I need the arm that carries the patient's hand round the swing axis. Take that axis and the top of the hub's disc as datum; radii run along the arm.

The hub's disc is 56 across, with a 24.96 mm spigot 5 tall. Three M4 screws come up through it on a 34 mm circle, at 15, 120 and 240 degrees from the arm's direction, and reach 4 mm past the disc. At the other end sits a rod guide, its axis radial and 75 up. Its 22 mm flange bears inward at radius 151.5. Its M16 x 1 spigot has a flat on top, 7 from the axis, and takes a 22 mm nut.

The housing's lid lies 5 mm below the datum. The handle's underside sweeps round 16 up, as far out as radius 111, and its screw heads 13.7 up, as far as radius 90. The hand may press down with 50 N at radius 46 to 85, and the drive turns with 5 N m. Patients touch it, and it gets wiped. 600 a year.

Pressed down at radius 46, the upright bends with 50 x 103 = 5,150 N mm, or 62 MPa in a flat of 20 x 5 mm. The drive's 5 N m pushes 109 N sideways there, and twists it with about 80 MPa of shear. I use S355, laser-cut and bent twice.

Over the hub it widens to a 56 mm disc, blended into the arm by 5 mm radii. The disc is reamed to 25 mm for the spigot and tapped for the three screws. One of them is out of step, so the arm fits only one way.

The arm runs level to radius 75, then climbs 10 degrees. That keeps it about 4.6 mm under the handle at radius 111; climbing from the hub's edge, it would hit it. At 149 it turns upright.

The eye is 22 mm across, with a 16.2 mm hole whose flat stops the guide from turning. Its cheeks are 2.9 mm wide; even carrying the whole moment alone, with their outer edges rounded, they reach 218 MPa. It is powder coated, with its seats masked. The laser leaves its outer edges square, and patients touch them: they are rounded to 0.5 mm before coating. Radii of 5 mm blend the upright into the eye, so the rounding runs on unbroken.

The part in FreeCAD (millimetres):

```python
"""Swing arm."""

import math
import FreeCAD as App
import Part
from FreeCAD import Vector

LEAD_IN = 0.3
EDGE_R = 0.5  # patients touch the outer edges
ARM_Z = 52
HUB_D = 56
HUB_BOSS_D = 25
ARM_PCD, ARM_SCREW_ANGLES = 34, (15, 120, 240)  # one screw is offset, so the arm fits only one way
FLAT_T, FLAT_BEND_R = 5, 6
ARM_W, ARM_KINK, ARM_RISE, ARM_R, ARM_ROOT_R, ROD_Z = 20, 75, 10, 149, 5, 127
BOSS_D = 22
SPIGOT_D = 16
SPIGOT_FLAT = 7
EYE_PLAY = 0.2


def sin(angle):
    return math.sin(math.radians(angle))


def cos(angle):
    return math.cos(math.radians(angle))


def tan(angle):
    return math.tan(math.radians(angle))


ARM_SCREWS = [(ARM_PCD / 2 * cos(angle), ARM_PCD / 2 * sin(angle)) for angle in ARM_SCREW_ANGLES]


def strip():
    """The bent flat: a sharp-cornered one, with its bends rounded inside and outside."""
    inner_x, outer_x = ARM_R - FLAT_T / 2, ARM_R + FLAT_T / 2
    mitre = FLAT_T / 2 * tan(ARM_RISE / 2)
    inside = [
        Vector(ARM_KINK - mitre, 0, FLAT_T),
        Vector(inner_x, 0, FLAT_T + (inner_x - ARM_KINK + mitre) * tan(ARM_RISE)),
    ]
    outside = [
        Vector(ARM_KINK + mitre, 0, 0),
        Vector(outer_x, 0, (outer_x - ARM_KINK - mitre) * tan(ARM_RISE)),
    ]
    points = [Vector(0, 0, 0), *outside, Vector(outer_x, 0, EYE_Z), Vector(inner_x, 0, EYE_Z), *reversed(inside), Vector(0, 0, FLAT_T)]
    flat = Part.Face(Part.makePolygon(points + points[:1])).extrude(Vector(0, ARM_W, 0))
    flat.translate(Vector(0, -ARM_W / 2, 0))
    for bends, radius in ((inside, FLAT_BEND_R), (outside, FLAT_BEND_R + FLAT_T)):
        flat = flat.makeFillet(radius, [e for e in flat.Edges if any((e.CenterOfMass - p).Length < 0.01 for p in bends)])
    return flat


def flatted(d, high, x, z):
    """A round of diameter d about (x, 0, z), facing along X, with a flat at high above its centre."""
    half = math.sqrt((d / 2) ** 2 - high ** 2)
    left, right = Vector(x, -half, z + high), Vector(x, half, z + high)
    arc = Part.Arc(left, Vector(x, 0, z - d / 2), right).toShape()
    return Part.Face(Part.Wire([arc, Part.LineSegment(right, left).toShape()]))


EYE_Z = ROD_Z - ARM_Z

hub = Part.makeCylinder(HUB_D / 2, FLAT_T)
eye = Part.makeCylinder(BOSS_D / 2, FLAT_T)
eye.Placement = App.Placement(Vector(ARM_R - FLAT_T / 2, 0, EYE_Z), App.Rotation(Vector(0, 1, 0), 90))
arm = strip().multiFuse([hub, eye]).removeSplitter()

# The arm's root and the eye's neck are blended first, so that the rounding runs on unbroken; it leaves out the lines across the flat's thickness and width
arm = arm.makeFillet(ARM_ROOT_R, [e for e in arm.Edges if abs(e.Length - FLAT_T) < 0.01 and e.CenterOfMass.z < EYE_Z - 1])
arm = arm.makeFillet(EDGE_R, [e for e in arm.Edges if abs(e.Length - FLAT_T) > 0.01 and abs(e.Length - ARM_W) > 0.01])

spigot_hole = flatted(SPIGOT_D + EYE_PLAY, SPIGOT_FLAT + EYE_PLAY / 2, ARM_R - FLAT_T / 2, EYE_Z)
arm = arm.cut(spigot_hole.extrude(Vector(FLAT_T, 0, 0)))
arm = arm.cut(Part.makeCylinder(HUB_BOSS_D / 2, FLAT_T))
arm = arm.cut(Part.makeCone(HUB_BOSS_D / 2 + LEAD_IN, HUB_BOSS_D / 2, LEAD_IN))
for x, y in ARM_SCREWS:
    arm = arm.cut(Part.makeCylinder(4 / 2, FLAT_T, Vector(x, y, 0)))

result = arm
Part.show(result)
```
